- Part of a drone's three-axis camera mount: it joins the roll motor to the tilt motor.
- Datum: the point where the axes meet; x is the roll axis, y the tilt axis.
- Roll motor: turning face at x = -49, facing +x. Tilt motor: fixed face at y = -54, facing -y.
- Both motors are 28 mm across, with four M2 threads, 4 mm deep, on an 18 mm circle at 45 degrees, and a hollow shaft with leads through it.
- The camera swings about the tilt axis within a 40 mm radius, between y = -31 and 46.
- Load: camera and holder, 0.18 kg, centred at y = 11. The parachutes' 13 g jolt makes 23 N.
- Outdoors. 40 a year.

The two faces stand at right angles, so the arm is an L that runs round the camera. At forty a year I print it in PA12, with pads, recesses and bend in one piece.

The beam is 18 mm wide and 8 mm thick, since nylon is soft and the camera hangs off to one side. The bend's centreline has a 24 mm radius. The inner face lies at x = -44, which leaves the swinging camera 4 mm, and 2 mm at the screw heads.

At the motors the material is only 5 mm thick, so M2 x 8 screws get 3 mm into the threads. One pocket lets the roll motor in, the other sinks the tilt motor's screw heads. These thin pads are the weakest place: 23 N x 69 mm twists the tilt pad with about 13 MPa, well within PA12.

An 8 mm hole in each pad lets the leads through.

CAD program (CadQuery, mm):

```python
"""Roll arm."""

import math
import cadquery as cq

M2_CLEAR = 2.4
GIMBAL_WAY = 8
AXIS_D = 28
AXIS_H = 18
AXIS_PCD = 18
YOKE_T = 5
YOKE_W = 18
YOKE_BEND = 24
ROLL_X = -49
YOKE_BEAM_T = 8
CAMERA_Y = (-31, 2, 46)


def polar(r, angle):
    return (r * math.cos(math.radians(angle)), r * math.sin(math.radians(angle)))


def circle_of(r, count, start=0):
    return [polar(r, start + 360 / count * k) for k in range(count)]


AXIS_SCREWS = circle_of(AXIS_PCD / 2, 4, 45)
TILT_Y = CAMERA_Y[0] - YOKE_T - AXIS_H  # the tilt motor's mounting face


def motor_pad_holes(plane):
    return (
        cq.Workplane(plane)
        .circle(GIMBAL_WAY / 2)
        .pushPoints(AXIS_SCREWS)
        .circle(M2_CLEAR / 2)
        .extrude(YOKE_T)
    )


side, back = TILT_Y, ROLL_X + YOKE_T
outer_side, outer_back = side - YOKE_BEAM_T, back - YOKE_BEAM_T
r_in, r_out = YOKE_BEND - YOKE_BEAM_T / 2, YOKE_BEND + YOKE_BEAM_T / 2

arm = (
    cq.Workplane("XY")
    .moveTo(outer_back, 0)
    .lineTo(outer_back, outer_side + r_out)
    .tangentArcPoint((outer_back + r_out, outer_side), relative=False)
    .lineTo(0, outer_side)
    .lineTo(0, side)
    .lineTo(back + r_in, side)
    .tangentArcPoint((back, side + r_in), relative=False)
    .lineTo(back, 0)
    .close()
    .extrude(YOKE_W / 2, both=True)
)

# room for the roll motor, and for the screw heads
for plane, d in (
    (cq.Plane.named("YZ", origin=(ROLL_X, 0, 0)), AXIS_D + 1),
    (cq.Plane.named("ZX", origin=(0, side - YOKE_T, 0)), AXIS_D - 4),
):
    arm = arm.cut(cq.Workplane(plane).circle(d / 2).extrude(-YOKE_T))

pads = (
    cq.Plane.named("YZ", origin=(ROLL_X, 0, 0)),
    cq.Plane.named("XZ", origin=(0, side, 0)),
)
for plane in pads:
    arm = arm.union(cq.Workplane(plane).circle(AXIS_D / 2).extrude(YOKE_T))
    arm = arm.cut(motor_pad_holes(plane))

result = arm
```
